- Covers the slip clutch and gear that swing the thumb of a prosthetic hand, so that neither glove nor fingers touch them.
- Datum: the top of the deck it stands on is z = 0; x and y are from the hand's middle, with the palm toward −y.
- Deck corner to cover: x = −29.3 to −2, y = −22.3 to −1.6, with a 13 mm round at the outer palm corner. From y = −7.3 the deck's outer edge turns inward, by a 6 mm round and a bevel, to x = −25.9 at y = −1.6. The side toward +y stays open for the drive, and the side toward +x to the inside of the palm cover.
- Inside: a 19.3 mm gear and a 15 mm spring pack, centred at x = −16.5, y = −9, reaching z = 8.3.
- A turning hub of 8.8 mm and a nut of 9.2 mm rise through the roof there, on an axis leaning 10° toward +y.
- Above: the thumb sweeps past at z = 13 near the palm and z = 11 at the outer side.
- Beside: the palm cover's edge at x = −1.6.
- Two 1.7 mm tapping screws come up through the deck at (−5.2, −18.2) and (−4.4, −4.6).
- Worn daily; no load but touch. 300 a year.

With no load to carry and 300 a year, a mould would not pay. The shroud is sintered from PA12 powder with its outside downward, then smoothed and dyed.

Height is the tight direction. The spring pack reaches 8.3 mm and the thumb passes at 11, so the roof is 1 mm thick and ends at 10 mm. Only toward the palm cover does it step up to 12.5 mm, where the thumb leaves more room. The step is solid, up to 3.5 mm thick. The walls are 1.2 mm at the foot and lean inward, except at the outer wall's end toward +y.

The opening for the hub has a radius of 5.1 mm and follows the leaning axis. It clears the nut by about 0.5 mm. It runs out to the open side.

Two 4 mm posts take the tapping screws from below, in pilots of 1.3 mm, so no screw head shows outside. The foot lies 0.2 mm inside the deck's edge, so a small misfit does not overhang. The outer wall's end toward +y turns in with that edge: a wall that ran straight on would overhang the deck by up to 3.2 mm there. This end stands upright, and so clears the gear by 0.5 mm, where a leaning wall would touch it.

The part in CadQuery (millimetres):

```python
"""Shroud. The top of the deck is at z = 55.5 here, which is z = 0 in the brief; x and y are the same."""

import math
import cadquery as cq

PLATFORM_Z1 = 55.5
ROTATOR_AT = (-16.5, -9, 59.5)
ROTATOR_LEAN = 10
ROTATOR = cq.Plane(cq.Location(ROTATOR_AT, (-ROTATOR_LEAN, 0, 0)))
SHROUD_TOP, SHROUD_PEAK, SHROUD_BACK, SHROUD_WALL, SHROUD_SCREWS = 65.5, 68, -1.6, 1.2, [(-5.2, -18.2), (-4.4, -4.6)]
PALM_EDGE = -1.8
DECK_TURN, DECK_TURN_R = [(-29.3, -4.5), (-25.5, -1.3)], 6  # the bevel by which the deck's outer edge turns inward, and the round before it
SHROUD_STEP = [(-11.5, SHROUD_TOP - 0.9), (-7.5, SHROUD_PEAK, 2), (PALM_EDGE - 0.2, SHROUD_PEAK, 0.8), (PALM_EDGE - 0.2, SHROUD_TOP - 0.9)]  # the shroud's roof rises toward the palm cover
SHROUD_STEP_SIDE = [(-20.2, SHROUD_TOP - 1), (-19.3, SHROUD_PEAK + 0.1, 1.2), (-2.6, SHROUD_PEAK + 0.1), (-2.6, SHROUD_TOP - 1)]


def outline(workplane, corners):
    """A closed wire through corners (u, v), each rounded if it has a radius."""
    points = [cq.Vector(*c[:2]) for c in corners]
    for k, corner in enumerate(corners):
        p, r = points[k], corner[2] if len(corner) > 2 else 0
        a, b = (points[k - 1] - p).normalized(), (points[(k + 1) % len(points)] - p).normalized()
        half = a.getAngle(b) / 2
        leg = r / math.tan(half)
        start, end = p + a * leg, p + b * leg
        workplane = workplane.lineTo(start.x, start.y) if k else workplane.moveTo(start.x, start.y)
        if r:
            middle = p + (a + b).normalized() * (r * (1 / math.sin(half) - 1))
            workplane = workplane.threePointArc((middle.x, middle.y), (end.x, end.y))
    return workplane.close()


def plan(less, z, wall=0.0):
    """The outline at height z, `less` inside the foot. Its outer end keeps 0.2 and `wall` inside the deck's bevel whatever `less` is, and so stands upright."""
    (x0, y0), (x1, y1) = DECK_TURN
    rise, inside, x = (y1 - y0) / (x1 - x0), 0.2 + wall, -29.1 + less
    y = y0 + (x - x0) * rise - inside * math.hypot(1, rise)
    corners = [(x, -22.1 + less, 12.8 - less), (PALM_EDGE - 0.2, -22.1 + less), (PALM_EDGE - 0.2, 3), (x + (3 - y) / rise, 3), (x, y, DECK_TURN_R - inside)]
    return outline(cq.Workplane("XY", origin=(0, 0, z)), corners).val()


def loft(*wires):
    return cq.Workplane(obj=cq.Solid.makeLoft(list(wires), True))


step = (
    outline(cq.Workplane("XZ"), SHROUD_STEP)
    .extrude(22)
    .intersect(outline(cq.Workplane("YZ", origin=(-15, 0, 0)), SHROUD_STEP_SIDE).extrude(15))
)

cavity = loft(
    plan(SHROUD_WALL, PLATFORM_Z1, SHROUD_WALL),
    plan(0.2 + SHROUD_WALL, PLATFORM_Z1 + 3, SHROUD_WALL),
    plan(1.7 + SHROUD_WALL, SHROUD_TOP - 1, SHROUD_WALL),
)

deck = cq.Workplane("XY", origin=(0, 0, PLATFORM_Z1))
posts = deck.pushPoints(SHROUD_SCREWS).circle(2).extrude(SHROUD_TOP - 0.5 - PLATFORM_Z1)
screw_holes = deck.pushPoints(SHROUD_SCREWS).circle(1.3 / 2).extrude(5)

back = cq.Workplane("XY", origin=(-35, SHROUD_BACK, PLATFORM_Z1)).box(35, 5 - SHROUD_BACK, SHROUD_TOP - PLATFORM_Z1, centered=False)

# the opening round the turning hub and nut, out to the open side
opening = (
    cq.Workplane(ROTATOR)
    .workplane(offset=2)
    .moveTo(5.1, 0)
    .lineTo(5.1, 15)
    .lineTo(-5.1, 15)
    .lineTo(-5.1, 0)
    .threePointArc((0, -5.1), (5.1, 0))
    .close()
    .extrude(7)
)

shroud = (
    loft(plan(0, PLATFORM_Z1), plan(0.2, PLATFORM_Z1 + 3), plan(2, SHROUD_TOP))
    .edges(">Z")
    .fillet(0.8)
    .cut(cavity)
    .union(step)
    .union(posts)
    .cut(back)
    .cut(opening)
    .cut(screw_holes)
)

result = shroud
```
